An electric oil pump rides on a robot carriage and needs something to hold it upright. Take the carriage's top face and the pump's flat back as the datum, with x across the track from the middle of the pump's fixing holes.

The pump is fixed by two M6 screws 100 apart and hangs 252 below them. It weighs 4.7 kg full, with its weight about 110 above its lowest point. The body is 110 deep, and the carriage's front edge is 115 ahead of the pump's back. It reaches to x = −100. From x = −88 outward it passes over a fixed rail cover whose top is 39 above the carriage; leave at least 40 above that.

The carriage is tapped steel plate. If it runs into its buffers, it slows at about 26 m/s². One for each of 40 tracks a year.

What sets the height is the rail cover under the pump's overhanging side. I put the M6 holes 342 above the carriage, so the pump's bottom is at 90, about 50 clear of the cover. The upright ends at 360.

The pump fills the space ahead of its back, so the foot turns the other way, behind the upright. It is 90 long and takes two M10 screws, 90 apart, which can be reached from above.

One bent plate, 150 wide and 6.35 thick, does this without welding. In a buffer stop the pump pulls with 4.7 × 26 = 122 N, 200 up. That is 24 N m. The upright's own 2.7 kg adds 70 N, 180 up, or 13 N m, and the pump's weight, 55 ahead of its back, adds 3 N m. Together they make 40 N m, or about 40 MPa at the bend, which is little for S355. The thickness also gives the M6 screws a full diameter of thread, so no nuts are needed behind.

It is laser-cut, bent once to an inside radius of 10, tapped and painted.

The model, in CadQuery:

```python
"""Pump stand."""

import cadquery as cq

SHEET = 3.04
BRACKET_T = 6.35
BEND_R = {SHEET: 4, BRACKET_T: 10}
CLEAR = {5: 5.5, 6: 6.6, 8: 9, 10: 11, 12: 13.5, 16: 18, 20: 22, 24: 26}
STAND_W = 150
STAND_H = 360
STAND_FOOT = 90
STAND_HOLES, PUMP_HOLES = [(-45, 55), (45, 55)], [(-50, 342), (50, 342)]


def level(z):
    return cq.Workplane("XY", origin=(0, 0, z))


def side(y):
    """A plane at y, seen from the front: its x is x, its y is z, and it faces -y."""
    return cq.Workplane("XZ", origin=(0, y, 0))


def bent_angle(a, b, t, width):
    """A sheet bent once: the outer corner along the x axis, leg a along y and leg b along z."""
    return (
        cq.Workplane("YZ")
        .polyline([(0, 0), (a, 0), (a, t), (t, t), (t, b), (0, b)])
        .close()
        .extrude(width / 2, both=True)
        .edges(cq.selectors.NearestToPointSelector((0, t, t)))
        .fillet(BEND_R[t])
        .edges(cq.selectors.NearestToPointSelector((0, 0, 0)))
        .fillet(BEND_R[t] + t)
    )


stand = (
    bent_angle(STAND_FOOT, STAND_H, BRACKET_T, STAND_W)
    .copyWorkplane(level(BRACKET_T))
    .pushPoints(STAND_HOLES)
    .hole(CLEAR[10], BRACKET_T)
    .copyWorkplane(side(0))
    .pushPoints(PUMP_HOLES)
    .hole(6, BRACKET_T)
)

result = stand
```
